A small combat robot's saw motor hangs from this plate, which also closes the top of the nose. Take the motor's axis as datum. The motor's 21 mm face has four M2 threads, 3.2 mm deep, on a 15 mm circle at 45 degrees to straight ahead; at its centre a 5 mm screw head turns and rises 2.2 mm. The body offers a recess 2 mm deep, open to the nose's outline: radius 22 mm about a point 4.5 mm behind the axis, running into hollow 30 mm flanks. The recess ends 18.8 mm behind the axis, where it is 43 mm wide and opens into the body's bay with no wall behind, and its sides spread forward at 45 degrees. Two 1.7 mm pilot holes lie 1.7 mm ahead of the axis and 16.75 mm to each side. A strike puts about 77 N on the plate, in its plane, and the motor may bring it to 75 °C. Five a year.

The plate fills its recess, so it is 2 mm thick and flush with the body. ABS stands the motor's 75 °C. It prints flat and solid, countersinks upward, so the 77 N runs along the layers. Shared by four screws, that load presses on the hole walls with 77/(4 × 2 × 2) = 5 MPa.

The 6.2 mm centre hole leaves 0.6 mm round the turning screw head and gives a key access to it. Eight 2.2 mm holes lie on the 15 mm circle. The motor uses four, and the others let it be turned by 45 degrees.

Two countersunk holes with 4 mm heads match the pilots. The slanted edges stand about 0.2 mm off the recess, so a printed edge still drops in, and their corners are rounded to 0.8 mm. The upper rim has a 0.5 mm chamfer.

CAD program (FreeCAD, mm):

```python
"""Nose plate. The nose points to -x, the motor's axis stands at x = -38.5, y = 0, and the underside lies on z = 0."""

import math
import FreeCAD as App
import Part
from FreeCAD import Vector

SAW_X = -38.5
EDGE = 0.5
NOSE_TIP, NOSE_R, FLANK_R, BLEND = -56, 22, 30, 67
NOSE_X = NOSE_TIP + NOSE_R
PLATE_T = 2
PLATE_REAR = -19.7
SEAM_Y = 21.2
SEAM_R = 0.8
PLATE_EDGE = 0.3
NOSE_SCREW = (-40.2, 16.75)
NOSE_HEAD = 4
MOUNT_PCD = 15
SHAFT_HOLE = 6.2
M2_CLEAR = 2.2


def polar(r, angle):
    return r * math.cos(math.radians(angle)), r * math.sin(math.radians(angle))


def both(x, y):
    return [Vector(x, y, 0), Vector(x, -y, 0)]


def plate_outline():
    """The plate from above: round nose, hollow flanks, two slanted seams and a straight rear edge."""
    dx, dy = polar(1, 180 - BLEND)
    flank = (NOSE_X + (NOSE_R + FLANK_R) * dx, (NOSE_R + FLANK_R) * dy)

    def on_flank(angle):
        x, y = polar(FLANK_R, angle)
        return both(flank[0] + x, flank[1] + y)

    # the seams run at 45 degrees and end on the flanks
    offset = (PLATE_REAR + SEAM_Y - flank[0] - flank[1]) / math.sqrt(2)
    seam_angle = math.degrees(math.asin(offset / FLANK_R)) - 45
    blend = both(NOSE_X + NOSE_R * dx, NOSE_R * dy)
    middle = on_flank((seam_angle - BLEND) / 2)
    seam = on_flank(seam_angle)
    rear = both(PLATE_REAR, SEAM_Y)
    return Part.Wire([
        Part.Arc(blend[0], Vector(NOSE_TIP, 0, 0), blend[1]).toShape(),
        Part.Arc(blend[1], middle[1], seam[1]).toShape(),
        Part.LineSegment(seam[1], rear[1]).toShape(),
        Part.LineSegment(rear[1], rear[0]).toShape(),
        Part.LineSegment(rear[0], seam[0]).toShape(),
        Part.Arc(seam[0], middle[0], blend[0]).toShape(),
    ])


def hole(x, y, r):
    return Part.makeCylinder(r, PLATE_T + 2, Vector(x, y, -1))


plate = Part.Face(plate_outline()).extrude(Vector(0, 0, PLATE_T))
corners = [e for e in plate.Edges if e.BoundBox.ZLength > PLATE_T / 2 and e.CenterOfMass.x > NOSE_X]
plate = plate.makeFillet(SEAM_R, corners)
plate = plate.makeChamfer(EDGE, [e for e in plate.Edges if e.CenterOfMass.z > PLATE_T - 0.001])
plate = plate.makeChamfer(PLATE_EDGE, [e for e in plate.Edges if e.CenterOfMass.z < 0.001])

holes = [hole(SAW_X, 0, SHAFT_HOLE / 2)]
for i in range(8):
    x, y = polar(MOUNT_PCD / 2, i * 45)
    holes.append(hole(SAW_X + x, y, M2_CLEAR / 2))
sink = (NOSE_HEAD - M2_CLEAR) / 2
for p in both(*NOSE_SCREW):
    holes.append(hole(p.x, p.y, M2_CLEAR / 2))
    holes.append(Part.makeCone(M2_CLEAR / 2, NOSE_HEAD / 2, sink, Vector(p.x, p.y, PLATE_T - sink)))

result = plate.cut(holes).removeSplitter()
Part.show(result)
```
